The front block of a three-cylinder, 689 bar water pump feeds the cylinders and gathers their output. Distances run forward from its rear face.

- Three cylinders, 39.9 mm outside and 45 mm apart, enter by 5.5 mm.
- In front of each sits a valve seat with a 33.9 mm body that ends at 35.5 mm in a 0.5 mm chamfer and presses there with 56 kN. A sealing ring, 24.95 mm outside and 1.33 mm thick, needs a closed recess at that joint. A 22 mm nose and the valve's stop reach on to 43.5 mm.
- Inlet water, up to 4.1 bar, must arrive round each seat between 13.5 and 25.5 mm. Output leaves at the front of the stop.
- Eight M10 socket screws from the front, 21 kN each, at ±22.5 and ±63 mm across and ±21 mm in height.
- Hoses: 1/2 NPT inlet and 3/8 NPT outlet on either side, and a 3/8 NPT relief valve on top.
- Fresh water; outdoors.
- 1,500 a year.

Everything inside can be made with straight holes, so I mill the block from sawn 316 bar, 153 × 70 × 70 mm. 316 needs no heat treatment and resists rust.

Three stepped bores from the rear take cylinder, seat, ring and valve stop. The seat presses on its shoulder with about 156 MPa. A 12 mm gallery crosses all three bores at 17 mm and feeds the seats. An 8 mm gallery at 52 mm collects the output, with a branch to the top. Each gallery ends in a taper-threaded port on both sides, and 35 mm between their axes leaves room for the hose fittings.

The ways from the valves to the front gallery are 18 mm wide. A narrow way would leave a 2.5 mm web between the valve's room and the gallery. Even so, the crossings are estimated at 344 MPa and yield a little at the first pressure test, so frequent unloading needs a rig test. The screw heads are sunk 8 mm.

The model, in FreeCAD:

```python
"""Manifold. x from the rear face forward."""

from math import radians, tan

import FreeCAD as App
import Part
from FreeCAD import Vector

LINES = (-45, 0, 45)
EDGE, LEAD = 0.5, 1  # chamfers: an edge break and a lead-in
CLEAR = {6: 6.6, 8: 9, 10: 11}
HEAD_H = 70
MANIFOLD_W = 153
MANIFOLD_L = 70
TIE_SCREWS = [(y, z) for y in (-63, -22.5, 22.5, 63) for z in (-21, 21)]
TIE_SINK_D, TIE_SINK = 17.5, 8
INLET_X, OUTLET_X = 17, 52  # from the manifold's rear face
NPT_TAPER, NPT_HEIGHT = 1 / 16, 0.75  # ASME B1.20.1: on the diameter, and the thread's height in pitches, at mid tolerance
INLET_NPT, OUTLET_NPT = (21.13, 1.814, 14), (16.98, 1.411, 12)  # 1/2 and 3/8 NPT: major diameter at the mouth, pitch, depth
PORT_RUN_OUT = 2.5
INLET_GALLERY, OUTLET_GALLERY, OUTLET_WAY, OUTLET_WAY_L = 12, 8, 18, 57  # the ways are wide, so that no thin web is left where the gallery crosses them
CYLINDER_D = 40
BORE_D = 22
CYLINDER_SINK = 5.5
RING_D = 25
RING_T = 1.25
SEAT_D = 34
SEAT_L = 30
VALVE_ROOM = CYLINDER_SINK + SEAT_L + 10  # depth of the manifold's bore round the valve's stop
BORES = [(y, 0) for y in LINES]

X, Y, Z = Vector(1, 0, 0), Vector(0, 1, 0), Vector(0, 0, 1)


def turned(*points):
    """A solid of revolution about Z, from (diameter, z) corners."""
    corners = [Vector(d / 2, 0, z) for d, z in points]
    section = Part.Face(Part.makePolygon(corners + corners[:1]))
    return section.revolve(Vector(0, 0, 0), Z, 360)


def drilled(d, depth, point=140):
    """A blind hole down from z = 0, with the drill's point."""
    return turned((0, 0), (d, 0), (d, -depth), (0, -depth - d / 2 / tan(radians(point / 2))))


def pipe_bore(d, pitch, depth):
    """The tapered bore that a pipe thread is cut in: its diameter at the mouth and at the floor, and its depth."""
    minor, floor = d - 2 * NPT_HEIGHT * pitch, depth + PORT_RUN_OUT
    return minor, minor - floor * NPT_TAPER, floor


def pipe_end(d, pitch, depth):
    """The major diameter at a port's small end. The port is cut to the 1:16 taper; like all threads it is drawn plain, at this size"""
    return d - depth * NPT_TAPER


def pipe_port(d, pitch, depth):
    """A taper pipe thread down from z = 0, in its tapered bore."""
    mouth, end, floor = pipe_bore(d, pitch, depth)
    thread = pipe_end(d, pitch, depth)
    return turned(
        (0, 0),
        (d + 2 * EDGE, 0),
        (thread, -(d + 2 * EDGE - thread) / 2),
        (thread, -depth),
        (mouth - depth * NPT_TAPER, -depth),
        (end, -floor),
        (0, -floor),
    )


def placed(tool, point, outward):
    """A copy of a tool at a point of a face that looks outward."""
    tool = tool.copy()
    tool.Placement = App.Placement(point, App.Rotation(Z, outward))
    return tool


MANIFOLD_STEPS = ((CYLINDER_D, CYLINDER_SINK + 0.5), (SEAT_D, CYLINDER_SINK + SEAT_L), (RING_D, CYLINDER_SINK + SEAT_L + RING_T), (BORE_D, VALVE_ROOM))

p = Part.makeBox(MANIFOLD_L, MANIFOLD_W, HEAD_H, Vector(0, -MANIFOLD_W / 2, -HEAD_H / 2))
p = p.makeChamfer(EDGE, [e for e in p.Edges if e.BoundBox.XMin > MANIFOLD_L - 0.01])
for y, z in TIE_SCREWS:
    p = p.cut(Part.makeCylinder(CLEAR[10] / 2, MANIFOLD_L, Vector(0, y, z), X))
    p = p.cut(Part.makeCylinder(TIE_SINK_D / 2, TIE_SINK, Vector(MANIFOLD_L - TIE_SINK, y, z), X))

# cylinder bores, with their lead-in and the outlet way
outlet_way = drilled(OUTLET_WAY, OUTLET_WAY_L)
for y, z in BORES:
    mouth = Vector(0, y, z)
    for d, depth in MANIFOLD_STEPS:
        p = p.cut(Part.makeCylinder(d / 2, depth, mouth, X))
    p = p.cut(Part.makeCone(CYLINDER_D / 2 + LEAD, CYLINDER_D / 2, LEAD, mouth, X))
    p = p.cut(placed(outlet_way, mouth, -X))

# galleries
for x, d in ((INLET_X, INLET_GALLERY), (OUTLET_X, OUTLET_GALLERY)):
    p = p.cut(Part.makeCylinder(d / 2, 2 * MANIFOLD_W, Vector(x, -MANIFOLD_W, 0), Y))

# ports
inlet_port, outlet_port = pipe_port(*INLET_NPT), pipe_port(*OUTLET_NPT)
for way in (-1, 1):
    p = p.cut(placed(inlet_port, Vector(INLET_X, way * MANIFOLD_W / 2, 0), Vector(0, way, 0)))
    p = p.cut(placed(outlet_port, Vector(OUTLET_X, way * MANIFOLD_W / 2, 0), Vector(0, way, 0)))
p = p.cut(placed(outlet_port, Vector(OUTLET_X, 0, HEAD_H / 2), Z))
p = p.cut(Part.makeCylinder(OUTLET_GALLERY / 2, HEAD_H / 2, Vector(OUTLET_X, 0, 0), Z))

result = p.removeSplitter()
Part.show(result)
```
